The switchgear of a machine tool is mounted on a steel plate inside a cabinet. Six identical supports hold this plate off the cabinet's back wall; design the support.

- Wall: upright steel sheet, 2 mm thick. Its inner face is the datum. It must not be pierced, and the support stays on it for good.
- Plate: 3 mm thick, its rear face 20 mm from the datum. At each support an M8 screw, 16 mm long under the head, comes through the plate square to the wall. The plate must come off again from the front.
- Room: the plate's nearest edges are 30 mm from the screw's axis.
- Load: plate and equipment weigh about 150 kg, which puts 1,470 / 6 = 245 N downward on each support.
- Surroundings: dry, indoors.
- Needed: 240 a year.

A 2 mm wall would give an M8 screw only 2 / 1.25 = 1.6 turns of thread, even if it could be pierced. The support therefore brings its own thread and is welded to the sheet, which is why I choose S235.

It is a plain disc, sawn from bright round bar, then drilled and tapped. Its 20 mm length is the gap between wall and plate. The thread runs right through, so the tap meets no blind bottom. Of the 16 mm screw, 13 mm enters it, about ten turns, and the tip stays 7 mm short of the wall.

The diameter serves the thin sheet. The load acts 20 mm out and tips the disc with 245 × 20 = 4,900 N mm. Round a 40 mm rim that is 4,900 / (π × 20²) = 3.9 N per millimetre of seam; a 16 mm disc would put 24 N on each. At 40 mm the disc still stays 10 mm inside the plate's edges.

The model, in build123d:

```python
"""Plate boss."""

from build123d import *

CUT = Mode.SUBTRACT
PLANES = {"x": Plane.YZ, "y": Plane.XZ, "z": Plane.XY}


def start_plane(axis, span):
    return PLANES[axis].offset(-max(span) if axis == "y" else min(span))


def push(sketch, axis, span, mode):
    extrude(sketch, amount=abs(span[1] - span[0]), dir=PLANES[axis].z_dir, mode=mode)


def rod(axis, span, d, centres=((0, 0),), mode=Mode.ADD):
    with BuildSketch(start_plane(axis, span)) as shape:
        with Locations(*[centre[:2] for centre in centres]):
            Circle(d / 2)
    push(shape.sketch, axis, span, mode)


def bore(axis, span, d, centres=((0, 0),)):
    rod(axis, span, d, centres, CUT)


outside = 40
inside = 8
length = 20
edge = 0

with BuildPart() as part:
    rod("z", (0, length), outside)
    bore("z", (0, length), inside)
    if edge:
        chamfer(part.edges().filter_by(GeomType.CIRCLE), edge)

result = part.part
```
